The outermost of three angle sensors on a glove needs a carrier. The sensor's body hangs by its three legs from solder posts, and the carrier holds those posts beside the joint. One is made.

Measured from the joint's axis, back along the finger:
- Three posts at 10.5 mm, 3.2 mm apart across the finger. Each is 2 mm wide, with a shank that is swaged into a 1.3 mm hole. They carry supply, signal and ground.
- At 18.5 mm: one M3 screw with a 7 mm washer, into a standoff. Undoing it and the rotor's own screw frees the sensor with its wires still soldered.
- The sensor's rotor has a tail that sweeps to a radius of 7.5 mm at the carrier's own height.
- It stands beside the finger's last joint, so it should be small and light, and it must bear a soldering iron on the posts.

Three posts at different voltages sit in one plate, so the plate itself has to insulate. Phenolic laminate does that and stands soldering heat, where most plastics would soften and let the posts lean. It is milled from 1.5 mm sheet, as a laser would char the edges and char conducts, and the post holes are then drilled for a true 1.3 mm fit.

The near end stops 8 mm from the axis, half a millimetre outside the sweep of the rotor's tail. Here the tab is 10 mm wide, which leaves 1.15 mm of laminate beside the outer post holes. From 13 mm on it narrows to 8.5 mm at its far end, 24.5 mm from the axis, which saves a little bulk and still carries the whole washer.

The screw's hole is 3.4 mm, for an M3 with some room to line the sensor up. Outer corners are rounded by 0.6 mm so that they don't catch.

The part in build123d (millimetres):

```python
"""Short sensor tab."""

from build123d import *

TAB_T, TAB_FROM, TAB_W, TAB_HEAD = 1.5, 8, 10, 13
SHORT_TAB = (24.5, 8.5, 18.5)
POST_X = 10.5
POST_PITCH = 3.2
POST_HOLE_D = 1.3
CLEAR_M3 = 3.4
POSTS = [(-POST_X, k * POST_PITCH) for k in (-1, 0, 1)]


def make_tab(end, width, screw):
    """Of laminate, which insulates the posts."""
    half = [(-TAB_FROM, TAB_W / 2), *([(-TAB_HEAD, TAB_W / 2)] if width < TAB_W else []), (-end, width / 2)]
    with BuildPart() as tab:
        with BuildSketch() as outline:
            Polygon(*half, *((x, -y) for x, y in reversed(half)), align=None)
            fillet([v for v in outline.vertices() if v.X != -TAB_HEAD], 0.6)
            with Locations((-screw, 0)):
                Circle(CLEAR_M3 / 2, mode=Mode.SUBTRACT)
            with Locations(POSTS):
                Circle(POST_HOLE_D / 2, mode=Mode.SUBTRACT)
        extrude(amount=TAB_T)
    return tab.part


result = make_tab(*SHORT_TAB)
```
